The cover is the visible top of a robotic mower that stands in the sun all season. Positions in mm: x from the middle, y from the drive axle (rear positive), z from the lawn.

- A control console, 176 × 360, shows through the top between y −394 and −34, near z 247
- A camera box 38 wide, 40 long and 24 high stands at y 139 to 179 on z 208; its 15 mm lens looks rearward at z 220 and ends at y 186
- Wheel arch bands of radius 128 about the axle, z 110, lie under the sides
- The side panel below begins at z 209 at the nose and 139 along the flanks, and ends at y −60; a bumper at the tail reaches up to z 109
- It rests on the chassis at (±168, −240) and (±168, −58), z 208, and (±168, 62), z 198
- It holds the lower panels at (±55, −399) and (±163, −312), z 209, and the arches at (±169, −99), z 200, and (±169, 123), z 168
- People will lift the 11 kg mower by it
- No visible screws; 10,000 a year

Sun and looks point to ASA, which keeps its colour outdoors. Moulding suits the volume and gives double curvature at no extra cost.

The wall is 3 mm thick, with an inner face that follows the outer one. The sides swell into fenders over the arch bands. At the rear a hump with a roof near z 242 covers the camera, and a port of about 19 mm leaves its lens free. That port faces rearward, so it takes a side core.

All fourteen screws come from below into 8 mm bosses under the skin, and no screw shows on top. The bosses could show as sink marks, though: a boss's wall, 2.4 mm at its open end, grows with the draft to about 2.8 mm where it meets the skin. That is over 90% of the skin's thickness, where 60% is the usual limit. A pilot hole that ended 1.5 mm short of the skin would add to it, with 4.5 mm of plastic above the hole. So a groove 1 mm deep and about 2 mm wide rings each boss in the skin's inner face, and the pilot hole goes 1 mm into the skin too; both leave 2 mm. On level skin the largest ball that fits into the plastic at the boss's root is then 1.4² / 2 + 2 = 3.0 mm across, no thicker than the skin. Without the groove, and with the hole ending at the inner face, it would be 1.4² / 3 + 3 = 3.7 mm. Where the skin falls steeply to the shoulder beside a boss, as at the nose, the ball still comes to about 3.7 mm, and a faint mark may show. A fine matt grain on the outside makes it harder to see.

Lifting 108 N by the cover puts 18 N on average on each of the six chassis screws. Even if two of them take it all, the 2 mm skin in their grooves is bent to only about 15 MPa, and ASA bears some 40.

Round the console's window a lip 2.5 mm thick turns down. It stiffens the long opening and hides the gap. The lower edge follows the seam to the panel below, and at the tail ends 13 mm above the bumper.

CAD program (build123d, mm):

```python
"""Cover."""

import functools
import math
from build123d import *

WALL = 2.5  # the lip round the console's window
SHELL_WALL = 3
BIG = (3.9, 8, 3.1, 4.4)
BOSS_GROOVE = (13, 1)  # against sink marks at the bosses: outer diameter, and depth into the skin
WHEEL_R = 110
AXLE_Z = WHEEL_R
SKIN = (
    # foot
    ((0, -438, 20), (79, -438, 20), (157, -429, 20), (206, -357, 20), (217, -259, 20), (221, -162, 20), (220, -71, 20), (212, 20, 20), (208, 110, 20), (192, 186, 20), (100, 216, 20), (0, 216, 20)),
    # edge of the flare
    ((0, -435, 97), (78, -435, 97), (155, -426, 96), (203, -356, 95), (214, -258, 96), (218, -162, 97), (217, -71, 93), (209, 20, 86), (206, 110, 76), (190, 184, 70), (100, 214, 70), (0, 214, 70)),
    # waist
    ((0, -425, 131), (73, -425, 131), (145, -406, 130), (192, -341, 128), (204, -253, 126), (205, -161, 124), (205, -71, 121), (203, 20, 117), (204, 109, 111), (188, 183, 106), (99, 212, 106), (0, 212, 106)),
    # lower edge of the shoulder
    ((0, -413, 228), (65, -413, 228), (129, -391, 227), (175, -329, 225), (188, -246, 220), (188, -159, 213), (188, -69, 206), (192, 21, 197), (196, 105, 183), (182, 176, 160), (96, 208, 162), (0, 208, 162)),
    # upper edge of the shoulder
    ((0, -405, 240), (62, -405, 240), (120, -384, 238), (160, -326, 235), (170, -244, 232), (170, -159, 230), (172, -69, 227), (178, 21, 221), (182, 98, 205), (168, 164, 189), (91, 196, 189), (0, 196, 189)),
    # crown
    ((0, -380, 243), (44, -380, 243), (86, -362, 243), (112, -315, 243), (119, -242, 244), (119, -160, 245), (119, -70, 245), (119, 5, 243), (114, 52, 236), (96, 86, 229), (52, 98, 231), (0, 98, 232)),
    # middle
    ((0, -300, 251), (10, -300, 251), (20, -295, 251), (26, -275, 251), (28, -230, 251), (28, -180, 251), (28, -130, 251), (28, -95, 251), (26, -68, 251), (20, -54, 251), (10, -50, 251), (0, -50, 251)))
SKIN_BLENDS = (0, 7, 12, 8, 12, 0, 0)  # how far each row's crease is rounded
SKIN_STEPS = (3, 4, 4, 4, 5, 18, 8, 10, 14, 5, 3)  # section points between two columns: most where the fenders rise
FENDER_R, FENDER_BLEND, FENDER_END, FENDER_DRAFT = 132, 0.18, 250, 0.03  # the blend is a share of the radius
HUMP = (
    ((0, 70, 140), (30, 70, 140), (68, 76, 140), (68, 140, 140), (61, 201, 140), (28, 204, 140), (0, 204, 140)),  # root, inside the hood
    ((0, 80, 230), (28, 80, 230), (62, 84, 227), (62, 140, 207), (57, 200, 172), (27, 203, 170), (0, 203, 170)),  # rim of the foot
    ((0, 103, 230), (24, 103, 230), (45, 104, 229), (47, 144, 214), (52, 198, 190), (27, 202, 188), (0, 202, 188)),  # foot
    ((0, 126, 242), (22, 126, 242), (41, 126, 242), (42, 154, 241), (42, 187, 237), (23, 189, 237), (0, 189, 237)),  # edge of the roof
    ((0, 140, 243), (10, 140, 243), (20, 140, 243), (20, 145, 243), (20, 150, 243), (10, 150, 243), (0, 150, 243)))  # roof
HUMP_BLENDS, HUMP_STEPS = (0, 0, 7, 9, 0), (3, 5, 5, 5, 5, 3)
EDGE_Z = 209
EDGE_LOW = 139
TAIL_Z = 122
COVER_EDGE = ((-520, EDGE_Z, 0), (-277, EDGE_Z, 30), (-209, EDGE_LOW, 20), (0, EDGE_LOW, 0), (40, TAIL_Z, 0), (300, TAIL_Z, 0))
COVER_SIDE = ((213, 110), (208, 260))  # where the shell ends at the wheels, seen from the front: (x, z)
WINDOW = ((0, -396), (42, -391), (64, -381), (78, -365), (87, -339), (90, -300), (89, -245), (86, -185), (82, -125), (77, -83), (66, -55), (44, -37), (0, -32))
CAMERA_Z = 220
CAMERA_PORT = 18
BELT_SCREWS = ((55, -399, EDGE_Z), (163, -312, EDGE_Z))
ARCH_SCREWS = ((169, -99, 200), (169, 123, 168))
BODY_SCREWS = ((168, -240, 208), (168, -58, 208), (168, 62, 198))
CONSOLE_Y, CONSOLE_Z, CONSOLE_TILT = -240, 247, 2
CONSOLE = Location((0, CONSOLE_Y, CONSOLE_Z), (CONSOLE_TILT, 0, 0))
OPENING = tuple((x, y - CONSOLE_Y) for x, y in WINDOW)
CONSOLE_RIM = -15


def lean(length, degrees):
    return abs(length) * math.tan(math.radians(degrees))


def both(points):
    """The points and their mirror images across the middle plane."""
    return [(side * p[0], *p[1:]) for p in points for side in (-1, 1)]


def peg(d, z0, z1, at=(0, 0), draft=0.6):
    """A round boss or core pin, d across at z0, that narrows by its draft toward z1."""
    plane = Plane((*at[:2], z0), z_dir=(0, 0, z1 - z0))
    if not draft:
        return Solid.make_cylinder(d / 2, abs(z1 - z0), plane)
    return Solid.make_cone(d / 2, d / 2 - lean(z1 - z0, draft), abs(z1 - z0), plane)


def outline(half, inset=0.0, z=0.0):
    """The smooth closed line through the points of its +x half, drawn in by inset."""
    points = [*half, *((-x, y) for x, y in half[-2:0:-1])]
    line = Edge.make_spline([Vector(x, y, z) for x, y in points], periodic=True)
    spots = [k / 60 for k in range(60)]
    return Wire([Edge.make_spline([line @ t + Vector(0, 0, 1).cross(line % t) * inset for t in spots], periodic=True, parameters=list(range(61)))])


def pad(half, *levels):
    """A solid on that outline, through (inset, z) levels."""
    return Solid.make_loft([outline(half, inset, z) for inset, z in levels], ruled=True)


def blended(points, t):
    """The point at t on the smooth curve that runs along the points, from the second to the last but one."""
    i = min(int(t), len(points) - 4)
    f = t - i
    weights = ((1 - f) ** 3, 3 * f ** 3 - 6 * f * f + 4, -3 * f ** 3 + 3 * f * f + 3 * f + 1, f ** 3)
    return tuple(sum(w * p[k] for w, p in zip(weights, points[i:i + 4])) / 6 for k in range(3))


def soft_max(a, b, blend):
    return max(a, b) + max(blend - abs(a - b), 0) ** 3 / (6 * blend * blend)


def over_wheel(x, y, z):
    """Swells the body out to the fender, a barrel about the axle with upright sides below it."""
    up = z - AXLE_Z
    radius = max(math.hypot(y, (1 - FENDER_DRAFT) * max(up, 0)) + FENDER_DRAFT * up, 1)
    swell = -soft_max(-FENDER_R / radius, -FENDER_END / max(x, 1), FENDER_BLEND / 2)
    swell = soft_max(1, swell, FENDER_BLEND * (x / 200) ** 2 + 0.001)
    return x * swell, y * swell, AXLE_Z + (up * swell if up > 0 else up)


def lofted(rows, blends, steps, pitch, wall, shape=lambda *p: p):
    """The symmetric solid that runs along the rows with their creases rounded; with wall, the room inside it."""
    net = []
    for k, (row, blend) in enumerate(zip(rows, blends)):
        def toward(other):
            return [tuple(a + (b - a) * 1.3 * blend / (math.dist(p, q) + 2 * blend) for a, b in zip(p, q)) for p, q in zip(row, other)]
        net += [toward(rows[k - 1]), row, toward(rows[k + 1])] if blend else [row]
    beyond = lambda row, before: [tuple(2 * a - b for a, b in zip(p, q)) for p, q in zip(row, before)]
    net = [beyond(net[0], net[1]), *net, beyond(net[-1], net[-2])]
    net = [[(-row[1][0], *row[1][1:]), *row, (-row[-2][0], *row[-2][1:])] for row in net]
    along = [k + i / n for k, n in enumerate(steps) for i in range(n)] + [len(steps)]
    middle = [row[len(row) // 3] for row in net]
    counts = [max(3, round(math.dist(blended(middle, k), blended(middle, k + 1)) / pitch)) for k in range(len(net) - 3)]
    levels, sections = [k + i / n for k, n in enumerate(counts) for i in range(n)] + [len(counts)], []
    for level in levels:
        line, above = ([blended(column, level + d) for column in zip(*net)] for d in (0, 0.001))
        half = []
        for t in along:
            point = Vector(shape(*blended(line, t)))
            tangent = Vector(shape(*blended(line, t + 0.001))) - point
            inward = (Vector(shape(*blended(above, t))) - point).cross(tangent).normalized()
            point += inward * wall
            half.append((point.X if 0 < t < len(steps) else 0, point.Y, point.Z))
        if level in (0, len(counts)):  # the two ends stay flat
            half = [(x, y, sum(p[2] for p in half) / len(half)) for x, y, _ in half]
        points = [(-x, y, z) for x, y, z in half[:0:-1]] + half[:-1]
        sections.append(Wire([Edge.make_spline(points, periodic=True, parameters=[-t for t in along[:0:-1]] + along)]))
    return Solid.make_loft(sections)


@functools.cache
def skin(wall=0.0):
    return lofted(SKIN, SKIN_BLENDS, SKIN_STEPS, 8, wall, over_wheel)


@functools.cache
def hump(wall=0.0):
    return lofted(HUMP, HUMP_BLENDS, HUMP_STEPS, 3, wall)


def beside(edge, side, gap=0.0):
    """All that lies above (side 1) or below (side -1) a seam."""
    with BuildPart() as region:
        with BuildSketch(Plane.YZ) as view:
            Polygon(*[(y - gap, z) for y, z, _ in edge][::side], *[(y - gap, 150 + 150 * side) for y in (edge[-1][0], edge[0][0])[::side]], align=None)
            for y, z, radius in edge:
                if radius:
                    fillet(view.vertices().sort_by_distance((y - gap, z))[0], radius)
        extrude(amount=300, both=True)
    return region.part


def between_wheels(side, end):
    """All that lies between the shell's two side edges, from the nose to y = end."""
    with BuildPart() as region:
        with BuildSketch(Plane.XZ.offset(-end)):
            Polygon(*side, *[(-x, z) for x, z in side[::-1]], align=None)
        extrude(amount=end + 500)
    return region.part


def window_plug(inset):
    return CONSOLE * pad(OPENING, (inset + 0.6, CONSOLE_RIM + 1), (inset - 1, 20))


def camera_port():
    return Pos(0, 0, CAMERA_Z) * Rot(X=-90) * peg(CAMERA_PORT + 1.5, 240, 185)


@functools.cache
def cover_outside():
    with BuildPart() as body:
        add(skin())
        add(between_wheels(COVER_SIDE, 280), mode=Mode.INTERSECT)
        add(hump())
        add(window_plug(0), mode=Mode.SUBTRACT)
    return body.part


@functools.cache
def cover_room():
    bosses = both(BELT_SCREWS + ARCH_SCREWS + BODY_SCREWS)
    with BuildPart() as grooves:  # they thin the skin round each boss and over its pilot hole
        add([peg(BOSS_GROOVE[0], p[2], 260, p) for p in bosses])
        add(skin(SHELL_WALL - BOSS_GROOVE[1]), mode=Mode.INTERSECT)
    with BuildPart() as room:
        add(skin(SHELL_WALL))
        add(between_wheels(COVER_SIDE, 280), mode=Mode.INTERSECT)
        add(hump(SHELL_WALL))
        add(grooves.part)
        add(window_plug(-WALL), mode=Mode.SUBTRACT)  # leaves the lip round the console
        add([peg(BIG[1], p[2], 260, p, -0.6) - peg(BIG[2] + 0.15, p[2], 260, p, 0.5) for p in bosses], mode=Mode.SUBTRACT)
    return room.part


with BuildPart() as cover:
    add(cover_outside())
    add(beside(COVER_EDGE, 1), mode=Mode.INTERSECT)
    add(cover_room(), mode=Mode.SUBTRACT)
    add(camera_port(), mode=Mode.SUBTRACT)

result = cover.part
```
